- Insulates the copper from the iron in one slot of a 400 V motor stator that runs in oil.
- Datum: motor axis and one core face; the core is 124 mm long.
- Slot: 6.5 mm wide with parallel sides from radius 36 mm to 42 mm, then a half-round bottom to 45.25 mm. It opens inward through a 2.4 mm mouth.
- A separate wedge, 6 mm wide, closes the mouth side. Its legs lap 3 mm inside this part.
- The coil ends begin 5 mm beyond each core face.
- Voltage to the iron: 230 V, 327 V at the peak. Winding up to 130 °C, in mineral oil.
- Coils are drawn in past it, then varnished.
- 72,000 a year.

Hot oil and sliding wires rule out ordinary paper. Aramid paper stands both and folds, so each liner is a strip, cut and hot-formed to one constant section.

It follows the slot as a U: two straight legs of 6 mm and a half-round bottom, open toward the mouth. Flat, the strip is about 22 mm wide.

At 0.25 mm thick it sees 327 V / 0.25 mm = 1.3 kV/mm at the peak, far below what aramid paper holds. It leaves 6 mm of slot width for copper and fits the wedge's width, so the two overlap without a bare gap.

It is 130 mm long and stands out 3 mm at each end. The wires then bend over paper and not over the sharp edge of the core, and 2 mm remain to the coil ends.

The model, in build123d:

```python
"""Slot liner."""

from typing import NamedTuple
from build123d import *

class Ring(NamedTuple):
    bore: float
    d: float
    width: float


STATOR = Ring(70, 122, 124)
SLOT_FROM = 36
SLOT_W = 6.5
SLOT_ROUND_AT = 42
LINER_T = 0.25
LINER_CUFF = 3


def slot_shape(inset, start):
    """A stator slot on +x, narrowed by inset, from the radius start to its round bottom."""
    with BuildSketch() as slot:
        with Locations((SLOT_ROUND_AT, 0)):
            Circle(SLOT_W / 2 - inset)
            Rectangle(SLOT_ROUND_AT - start, SLOT_W - 2 * inset, align=(Align.MAX, Align.CENTER))
    return slot.sketch


with BuildPart() as liner:
    with BuildSketch(Plane.XY.offset(-LINER_CUFF)):
        add(slot_shape(0, SLOT_FROM))
        add(slot_shape(LINER_T, SLOT_FROM), mode=Mode.SUBTRACT)
    extrude(amount=STATOR.width + 2 * LINER_CUFF)

result = liner.part
```
